Please design a fork that moves a pair of swinging tracks by a cross pin in their link. The link must still float 15° between being pressed down and being lifted.

The fork sits on a 15 mm shaft with a 5 mm key. The pin lies 56 mm from the shaft's axis and wears a polyurethane sleeve 14 mm across and 20 mm long, centred on the fork. A solid block closes the link 120 mm out. The link's cover has a 13 mm wide slot for the fork to pass through. Beside the fork, on the same key, sits an aluminium hub with three 4 mm pin holes on a 12.5 mm radius, at 60°, 180° and 300° from the key; it may share the torque.

A clutch limits the torque to 40 N m in either direction. The fork works in an open bay that gets wet. Quantity: 24 a year.

At 56 mm, 40 N m becomes 714 N on the pin, pushing either way. A flat fork can be laser-cut in one piece, and 6 mm of 304 stainless passes the cover's slot easily and needs no paint where the sleeve rubs.

The upper finger's edge lies 7 mm above the centre line, which is the sleeve's radius. The lower jaw has the same offset but is turned down 15°, and that gives the free swing. The finger deepens toward the shaft. The jaw is 12 to 13 mm deep, and where its 4 mm root fillet runs out it sees about 155 MPa, which 304 takes without yielding.

The key is the weak point. It carries 40 / 0.0075 = 5.3 kN, and on a 6 mm plate that would press at about 440 MPa. So three reamed holes pin the blade to the hub, which adds key length. The bore is reamed and the keyway broached after cutting.

The model, in CadQuery:

```python
"""Limiter blade. A fork round the link's stop pin: the finger presses the flippers down, the jaw lifts them."""

import math
import cadquery as cq

FREE_SWING = 15  # a flipper pair follows the ground so far within its limiter's fork; beyond that the fork lifts it or presses it down
SHAFT_D = 15
SLIP = 0.03
KEY_W = 5
KEY_TOP = 9.8
BLADE_T, BLADE_HUB, BLADE_CROWN, BLADE_TIP, JAW_L, JAW_W = 6, 18, (-1, 32.5), (70, 11.7), 63, 13
HUB_PIN_R = 12.5
BUFFER_D = 14


def polar(r, degrees):
    return r * math.cos(math.radians(degrees)), r * math.sin(math.radians(degrees))


def jaw(u, v):
    c, s = polar(1, -FREE_SWING)
    return u * c - v * s, u * s + v * c


r = BUFFER_D / 2
blade = (
    cq.Workplane("XY")
    .polyline([
        polar(BLADE_HUB, 170),
        BLADE_CROWN,
        BLADE_TIP,
        (BLADE_TIP[0], r),
        (BLADE_HUB + 4, r),
        jaw(BLADE_HUB + 4, -r),
        jaw(JAW_L, -r),
        jaw(JAW_L, -r - JAW_W),
        jaw(0, -BLADE_HUB),
    ])
    .threePointArc(polar(BLADE_HUB, 200), polar(BLADE_HUB, 170))
    .close()
    .extrude(BLADE_T)
)
blade = blade.edges("|Z").filter(lambda e: 0 < e.Center().x < 30).fillet(4)
blade = blade.edges("|Z").filter(lambda e: e.Center().x > 33).fillet(1.5)

result = (
    blade.faces(">Z")
    .workplane(origin=(0, 0, BLADE_T))
    .hole(SHAFT_D + SLIP)
    .pushPoints([(KEY_TOP / 2, 0)])
    .rect(KEY_TOP, KEY_W)
    .cutThruAll()
    .pushPoints([polar(HUB_PIN_R, a) for a in (60, 180, 300)])
    .hole(4)
)
```
